This part holds a toy robot's gear motor against an upright plate and carries the robot's face. The gear case is 18.8 mm wide and stands 22.4 mm out from the plate. On one side it has a locating peg, 3.7 mm across and 1.2 mm high, 11.2 mm from the plate. Four 2.3 mm screws with 3.5 mm heads enter the plate 12.5 mm to either side of the middle, in rows 2.5 mm above and below this part's centre; the upper row is level with the peg. A child drives them from the front with a 3 mm driver. Two stick-on eyes, 10.4 mm across, sit side by side on the front. If the robot's arms are held, the drive twists the case with 0.176 N·m in the plane square to the plate, and tips its top back over the plate's upper edge, which lies 5 mm above this part's centre. Turning arms pass 26.8 mm from the middle on each side. 100,000 a year.

The case has to be gripped without play, so the part is a U whose inside is 22.15 mm deep, 0.25 mm less than the case. The screws close that gap and pull the case tight. It is moulded in ABS and draws straight off its core. Its inside narrows from 19.3 mm at the mouth to 18.8 at the front, so the case enters easily and ends up snug.

At 0.176 N·m the case levers over about 12.5 mm and pushes with some 14 N on the clamp's lower edge. That edge lies 10 mm below the upper screws and the rows are 5 mm apart, so the two lower screws take up to 28 N together. Flanges of 1.3 mm are enough for that. Ribs along both edges stiffen the 1.1 mm cheeks.

Each cheek has two slots, 3.8 mm wide at their round ends. They clear the screw heads, and one takes the peg and so sets the height of the case. The cheeks stand 10.75 mm from the middle, so a 3 mm driver passes straight by. The front is 2 mm thick and perforated at 5 mm pitch across its width, which the two eyes fill.

The part in CadQuery (millimetres):

```python
"""Motor clamp. The flanges stand on z = 0; the perforated front is on top. On the robot z points forward from the plate, and y points up."""

import math
import cadquery as cq

DRAFT = 0.6
SLOPE = math.tan(math.radians(DRAFT))
GRID = 5
INSIDE_R = 0.5
PLATE_HOLE = 1.85
SCREW_CLEAR = 2.4
CASE_W = 22.4
LOCATOR_D = 3.7
CLAMP_H, CLAMP_FRONT, CLAMP_CHEEK, CLAMP_RIB, CLAMP_NOSE = 15, 2, 1.1, 1.5, 1.4
CLAMP_INSIDE = 19.3
CLAMP_DRAW = 0.25  # the flanges stand off the upright, so that the screws draw the clamp onto the case
CLAMP_DEPTH = CASE_W - CLAMP_DRAW
FLANGE_W, FLANGE_T = 31, 1.3
RIB_PROUD, RIB_FLARE, RIB_FLARE_R, RIB_ROOT, RIB_TAPER = 1.2, 9, 12, 2, 0.4
CLAMP_SCREWS = [(x * 2.5 * GRID, y * GRID / 2) for x in (-1, 1) for y in (-1, 1)]
CLAMP_SLOT = LOCATOR_D + 0.1
CLAMP_ROW, CLAMP_COUNTERBORE, CLAMP_SINK = 5.3, 3.6, 0.8
CLAMP_STEP_AT, CLAMP_STEP = (7.8, 5), 0.8
CLAMP_GATE_AT, CLAMP_WELL, CLAMP_WELL_DEPTH = (GRID / 2, -5.9), 1.6, 0.3

top, cheek = CLAMP_DEPTH + CLAMP_FRONT, CLAMP_INSIDE / 2 + CLAMP_CHEEK
rib = cheek + RIB_PROUD
clamp = (
    cq.Workplane("XZ")
    .moveTo(0, 0)
    .lineTo(FLANGE_W / 2, 0)
    .lineTo(FLANGE_W / 2, RIB_ROOT)
    .radiusArc((rib, RIB_FLARE), RIB_FLARE_R)
    .lineTo(rib - RIB_TAPER, top)
    .lineTo(0, top)
    .mirrorY()
    .extrude(CLAMP_H / 2, both=True)
)
# a channel leaves the flanges and the two edge ribs; the cheeks stand between these
channel = (
    cq.Workplane(origin=(0, 0, FLANGE_T))
    .rect(2 * FLANGE_W, CLAMP_H - 2 * CLAMP_RIB)
    .extrude(top, taper=-DRAFT)
)
cheeks = (
    cq.Workplane("XZ")
    .polyline([
        (-cheek, 0),
        (cheek, 0),
        (cheek - SLOPE * top, top),
        (-cheek + SLOPE * top, top),
    ])
    .close()
    .extrude(CLAMP_H / 2, both=True)
    .edges("|Y and >Z")
    .fillet(CLAMP_NOSE)
)
outside = cq.Workplane().rect(2 * FLANGE_W, CLAMP_H).extrude(top, taper=DRAFT)
inside = cq.Workplane().rect(CLAMP_INSIDE, 2 * CLAMP_H).extrude(CLAMP_DEPTH, taper=DRAFT)
clamp = (
    clamp.cut(channel)
    .union(cheeks)
    .intersect(outside)
    .cut(inside)
    .edges("|Y")
    .edges(cq.selectors.BoxSelector((-cheek, -1, CLAMP_DEPTH - 0.01), (cheek, 1, CLAMP_DEPTH + 0.01)))
    .fillet(INSIDE_R)
)

# slots for the screw heads and the case's locating peg
slot_foot = CLAMP_SLOT / 2 + SLOPE * CASE_W / 2
slot = (
    cq.Workplane("YZ")
    .moveTo(-slot_foot, 0)
    .lineTo(-CLAMP_SLOT / 2, CASE_W / 2)
    .threePointArc((0, CASE_W / 2 + CLAMP_SLOT / 2), (CLAMP_SLOT / 2, CASE_W / 2))
    .lineTo(slot_foot, 0)
    .close()
    .extrude(cheek, both=True)
)
screw_slots = (
    cq.Workplane()
    .rarray(GRID, GRID, 1, 2)
    .slot2D(2 * CLAMP_SCREWS[-1][0] + SCREW_CLEAR, SCREW_CLEAR)
    .extrude(FLANGE_T)
)
clamp = (
    clamp.cut(slot.translate((0, -GRID / 2, 0)))
    .cut(slot.translate((0, GRID / 2, 0)))
    .cut(screw_slots)
)

clamp = (
    clamp.faces(">Z")
    .workplane(origin=(0, 0, top))
    .rarray(GRID, 2 * CLAMP_ROW, 3, 2)
    .hole(PLATE_HOLE, CLAMP_FRONT)
    .pushPoints([(0, 0)])
    .hole(PLATE_HOLE, CLAMP_FRONT)
    .rarray(GRID, GRID, 4, 2)
    .cboreHole(PLATE_HOLE, CLAMP_COUNTERBORE, CLAMP_SINK, CLAMP_FRONT)
    # the four corners of the front are stepped down, and the gate lies in a well
    .rarray(2 * CLAMP_STEP_AT[0] + GRID, 2 * CLAMP_STEP_AT[1] + GRID, 2, 2)
    .rect(GRID, GRID)
    .cutBlind(-CLAMP_STEP)
    .pushPoints([CLAMP_GATE_AT])
    .hole(CLAMP_WELL, CLAMP_WELL_DEPTH)
)

result = clamp
```
